Under each rotor of a small drone an open gear pair needs covering, and the drone needs something to stand on. One part should do both. Origin on the rotor axis at the underside of the motor mount, x outward, z up. The ground is at z = -23.

The main gear is 22.1 mm across and reaches z = -3.1, with its hub down to z = -5.5. The pinion, 4.6 mm across, sits at x = -12.6 and reaches z = -4.

The mount offers two pilots for 1.4 x 6 screws at x = -12.6, y = ±6.7, and two 1.2 mm holes 12.7 mm from the axis at ±120 degrees. At its outer end, x = 13.3, it has a free edge 2 mm thick. A bad landing pushes 5 N straight up. Keep it light, and removable for cleaning the gears. We use 400,000 a year.

The load comes up the rotor axis, so the foot sits there, 4.4 mm across. Three legs, 2.6 mm wide and 1.2 mm thick, spread from it to a hoop round both gears. Open legs weigh less than a closed bowl and let dirt fall out. The hoop is 3 mm deep and clears the main gear's teeth by 1 mm.

The pinion stands 1 mm out of the hoop, and no leg passes under it, so hoop and legs alone would let a finger or a stalk of grass reach the mesh from below. A cup covers that end: a wall round the pinion's outer half, 2.7 to 3.9 mm from its axis and down to z = -5.5, closed by a floor 1 mm thick and 7.7 mm across. This leaves 0.5 mm under the pinion and 0.4 mm beside it, and stays 1.4 mm clear of the screw heads. Toward the main gear the cup has no wall, and dirt can leave through the 1.4 mm between floor and gear. The cup adds less than 0.1 g.

Both screws sit at the pinion end. At the other end a hook reaches 0.7 mm over the mount's free edge, which saves a third screw. To fit the part, tilt it, hook it on, swing it up and screw it down. Two 1 mm pegs take the sideways loads.

PA6 suits a leg that must flex on landing without cracking. The part is moulded, with the core shutting off between the legs, and one slide forms the hook.

The part in build123d (millimetres):

```python
"""Gear guard. Here z = 0 is the ground; the brief's origin lies at z = 23."""

import math
from build123d import *

DECK_Z = 23  # underside of the motor mounts
DRAFT = 1
WALL = 1
LEAD_IN = 0.3
PLAY = 0.1
POD_SCREW = dict(d=1.4, length=6, head=2.7, high=1.15, pilot=1.1, clear=1.7)
MODULE = 0.4
PINION_TEETH = 9
WHEEL_TEETH = 54
CENTRES = MODULE * (PINION_TEETH + WHEEL_TEETH) / 2
CAGE_R = 13.3
TAIL_R = 4
HOOP_W = 1.2
HOOP_H = 2
SPOKES = 3
CLIP_GAP = 0.15
POD_SCREW_Y = 6.7
POD_BOSS_D = 3.4
PEG_AT = 12.7
PEG_D = 1
PEG_H = 1.4
TOE_W = 3
TOE_CATCH = 0.7
BASKET_H, LEG_W, LEG_T, KNEE, ANKLE, FOOT_R = 3, 2.6, 1.2, (12, 17), (2.7, 10.5), 2.2
CUP_H = 2.5  # below the hoop; leaves 0.5 between the pinion and the cup's floor


def lean(height, angle=DRAFT):
    return abs(height) * math.tan(math.radians(angle))


def polar(r, angle):
    return r * math.cos(math.radians(angle)), r * math.sin(math.radians(angle))


def turned(*profile):
    """A solid of revolution about Z through (r, z) points."""
    with BuildPart() as body:
        with BuildSketch(Plane.XZ):
            Polygon(*profile, align=None)
        revolve(axis=Axis.Z)
    return body.part


def peg(d, z0, z1, draft=DRAFT, tip=0):
    """A round boss or pin, d across at z0, that narrows toward z1 and ends in a chamfer of tip."""
    r, way = d / 2 - lean(z1 - z0, draft), math.copysign(1, z1 - z0)
    end = [(r, z1 - way * tip), (r - tip, z1)] if tip else [(r, z1)]
    return turned((0, z0), (d / 2, z0), *end, (0, z1))


def drafted(plan, z0, z1, draft=DRAFT):
    """A sketch drawn from z0 to z1, narrowing on the way."""
    with BuildPart() as body:
        extrude(plan, amount=abs(z1 - z0), taper=draft)
        if z1 < z0:
            mirror(about=Plane.XY, mode=Mode.REPLACE)
    return body.part.moved(Pos(0, 0, z0))


POD_SCREWS = [(-CENTRES, POD_SCREW_Y), (-CENTRES, -POD_SCREW_Y)]
PEGS = [polar(PEG_AT, side * 360 / SPOKES) for side in (1, -1)]


def teardrop(inset):
    """The outline round main gear and pinion."""
    big, small = CAGE_R - inset, TAIL_R - inset
    angle = 90 + math.degrees(math.asin((big - small) / CENTRES))
    (ax, ay), (bx, by) = polar(big, angle), polar(small, angle)
    with BuildSketch() as plan:
        with BuildLine():
            ThreePointArc((ax, -ay), (big, 0), (ax, ay))
            Line((ax, ay), (bx - CENTRES, by))
            ThreePointArc((bx - CENTRES, by), (-small - CENTRES, 0), (bx - CENTRES, -by))
            Line((bx - CENTRES, -by), (ax, -ay))
        make_face()
    return plan.sketch


def bowl(inset):
    """The body of revolution on which the gear guard's legs and foot lie."""
    top = DECK_Z - BASKET_H
    with BuildPart() as body:
        with BuildSketch(Plane.XZ) as profile:
            Polygon((0, inset), (FOOT_R - inset, inset), (ANKLE[0] - inset, ANKLE[1] + inset * 0.6), (KNEE[0] - inset * 0.8, KNEE[1] + inset * 0.7),
                    (CAGE_R - lean(BASKET_H) - inset - PLAY, top), (0, top), align=None)
            corners = profile.vertices().filter_by(lambda v: v.X > 0 and v.Y < top - PLAY).sort_by(Axis.Y)
            fillet(corners[1:], 2 * WALL)
            fillet(profile.vertices().filter_by(lambda v: v.X > 0).sort_by(Axis.Y)[0], 1.5 * WALL - inset)
        revolve(axis=Axis.Z)
    return body.part


def basket_room():
    return drafted(teardrop(HOOP_W), DECK_Z, DECK_Z - BASKET_H)


def pinion_cup():
    """A floor under the pinion, and a wall round its outer half that hangs from the hoop."""
    top, bottom, r = DECK_Z - BASKET_H, DECK_Z - BASKET_H - CUP_H, TAIL_R - PLAY
    with BuildPart() as cup:
        add(peg(2 * r, top, bottom))
        add(peg(2 * (r - HOOP_W), top, bottom + WALL), mode=Mode.SUBTRACT)
        with Locations((0, 0, bottom + WALL)):  # open toward the main gear
            Box(TAIL_R, 2 * TAIL_R, CUP_H, align=(Align.MIN, Align.CENTER, Align.MIN), mode=Mode.SUBTRACT)
    return cup.part.moved(Pos(-CENTRES, 0))


with BuildPart() as guard:
    add(bowl(0))
    add(bowl(LEG_T), mode=Mode.SUBTRACT)
    with BuildSketch():
        Circle(ANKLE[0] + WALL)
        with PolarLocations(0, SPOKES):
            Rectangle(2 * CAGE_R, LEG_W, align=(Align.MIN, Align.CENTER))
    extrude(amount=DECK_Z, mode=Mode.INTERSECT)
    with BuildPart() as hoop:
        add(drafted(teardrop(0), DECK_Z, DECK_Z - BASKET_H))
        add(basket_room(), mode=Mode.SUBTRACT)
    add(pinion_cup())
    with Locations(*POD_SCREWS):
        add(peg(POD_BOSS_D, DECK_Z, DECK_Z - BASKET_H))
        add(peg(POD_SCREW["clear"], DECK_Z, DECK_Z - BASKET_H, 0), mode=Mode.SUBTRACT)
    with Locations(*PEGS):
        add(peg(PEG_D, DECK_Z, DECK_Z + PEG_H, 0, tip=LEAD_IN))
    with BuildSketch(Plane.XZ):  # the toe hook
        back, tip, lip = CAGE_R + CLIP_GAP + WALL, CAGE_R - TOE_CATCH, DECK_Z + HOOP_H + CLIP_GAP
        Polygon((CAGE_R - WALL / 2, DECK_Z - BASKET_H), (CAGE_R, DECK_Z - BASKET_H), (back, DECK_Z - WALL), (back, lip + WALL / 2), (back - WALL / 2, lip + WALL),
                (tip, lip + WALL), (tip, lip), (back - WALL, lip), (back - WALL, DECK_Z), (CAGE_R - WALL / 2, DECK_Z), align=None)
    extrude(amount=TOE_W / 2, both=True)

result = guard.part
```
